Design the piece that takes the pinion's pull to one jaw of a small gripper.

Datum: the pinion's axis, and z = 0 on the plate that lies on the jaw. x points to the jaw. Positions are for the jaw 3 mm from shut and 1 mm from fully open.

- Pinion: 12 teeth, module 0.5, 20 degrees, shift +0.4, from z = 4.5 to 9.1; a larger gear turns above it.
- Jaw: M2 thread at x = 11.7, 2.02 mm holes 2.9 mm to each side. Their 2 mm m6 dowels sit snug in this part, 3.1 mm deep.
- Guide floor: up to z = 4.3, with a round-ended slot 5.4 mm wide from x = 4.0 to 17.4. Its ends must stop the jaw, shut and open.
- Room above the floor: y = ±6.1, x to 17.8, with corners of 3.2 mm radius. The motor's gear, 7 mm across, turns in it at x = 8, from z = 9.1 up. The second jaw's drive runs on the pinion's -y side.

The teeth carry 20 N on each grip and 67 N at worst. Greased. Two per gripper, 2,000 a year.

The jaw lies under the floor and the pinion above it, so the part is a crank: a foot through the slot, then a toothed bar past the pinion's +y side. I mill it from 16MnCr5, broach the teeth, case-harden it and grind the sole that sets its height.

The foot is 9.4 mm long and 4.8 mm wide. In the 13.4 mm slot that leaves 4 mm of travel, and its round ends meet the slot's ends. It is 4.6 mm high, so the bar clears the floor by 0.3 mm.

The bar's datum line is at y = 3.2: the 3 mm pitch radius plus the pinion's 0.2 mm shift. It is 4 mm high, with six tooth gaps that cover the stroke. At 67 N, even a form factor of 0.25 gives 67 / (4 x 0.5 x 0.25) = 134 MPa.

The web over the foot is 2.1 mm thick and seats the screw's head. The pull is off the foot's centre line, so the two dowels keep it from turning.

The part in CadQuery (millimetres):

```python
"""Rack."""

import math
import cadquery as cq

WIDTH, THICK = 38, 23
FINGER_L, SLIDER_PROUD = 16, 2
GUIDE_H = 8
GUIDE_Z = FINGER_L + SLIDER_PROUD
FRONT_Z = GUIDE_Z + GUIDE_H
CLEARANCE = {1.6: 1.8, 2: 2.2, 2.5: 2.9}
DOWEL_D = 2
DOWEL_HOLE = 4
SLIDER_TOP = 21.3
PLATE_T = 0.4
MODULE, TEETH, SHIFT, PRESSURE = 0.5, 12, 0.4, 20  # an even count gives both racks one shape
RACK_BACKLASH = 0.07
PITCH_R = MODULE * TEETH / 2
RACK_LINE = PITCH_R + MODULE * SHIFT
RACK_PITCH = math.pi * MODULE
GAP_MOUTH = RACK_PITCH / 2 + RACK_BACKLASH + 2 * MODULE * math.tan(math.radians(PRESSURE))
RACK_GAPS = range(-2, 4)  # in pitches from the pinion's axis
RACK_TIP, RACK_BACK, RACK_END, RACK_FACE = RACK_LINE - MODULE, 5.6, -4.6, 4
FOOT_X, FOOT_L, FOOT_W = 11.7, 9.4, 4.8
RACK_Z = SLIDER_TOP + PLATE_T
FOOT_H = FRONT_Z + 0.3 - RACK_Z
CRANK_H = 2.1  # the web from foot to toothed bar
RACK_SCREW = 2
RACK_DOWEL_DX = 2.9  # a dowel on each side of the screw: they carry the grip and hold the teeth in mesh


def rack_corners():
    near, far, r = FOOT_X - FOOT_L / 2, FOOT_X + FOOT_L / 2, FOOT_W / 2
    return [(near, -r, r), (far, -r, r), (far, RACK_BACK, r), (RACK_END, RACK_BACK, 0), (RACK_END, RACK_TIP, 0), (near, RACK_TIP, 1.1)]


def rounded(corners, z, height):
    plate = cq.Workplane("XY", origin=(0, 0, z)).polyline([c[:2] for c in corners]).close().extrude(height)
    for x, y, r in corners:
        if r > 1e-6:
            plate = plate.edges(cq.selectors.NearestToPointSelector((x, y, z + height / 2))).fillet(r)
    return plate


foot = cq.Workplane("XY", origin=(FOOT_X, 0, 0)).slot2D(FOOT_L, FOOT_W).extrude(FOOT_H)

# seat of the screw's head
seat = (
    cq.Workplane("XY")
    .box(WIDTH, THICK, RACK_FACE, centered=(True, False, False))
    .translate((0, RACK_TIP - THICK, FOOT_H + CRANK_H))
)

gap_depth = 2.25 * MODULE
gap_sketch = (
    cq.Sketch()
    .push([(k * RACK_PITCH, RACK_TIP + gap_depth / 2) for k in RACK_GAPS])
    .trapezoid(GAP_MOUTH, gap_depth, 90 - PRESSURE)
)
gaps = cq.Workplane("XY", origin=(0, 0, FOOT_H)).placeSketch(gap_sketch).extrude(RACK_FACE)

rack = (
    foot.union(rounded(rack_corners(), FOOT_H, RACK_FACE))
    .cut(seat)
    .cut(gaps)
    .copyWorkplane(cq.Workplane("XY", origin=(FOOT_X, 0, 0)))
    .circle(CLEARANCE[RACK_SCREW] / 2)
    .cutBlind(FOOT_H + RACK_FACE)
    .copyWorkplane(cq.Workplane("XY", origin=(FOOT_X, 0, 0)))
    .pushPoints([(-RACK_DOWEL_DX, 0), (RACK_DOWEL_DX, 0)])
    .circle(DOWEL_D / 2)
    .cutBlind(DOWEL_HOLE)
)

result = rack
```
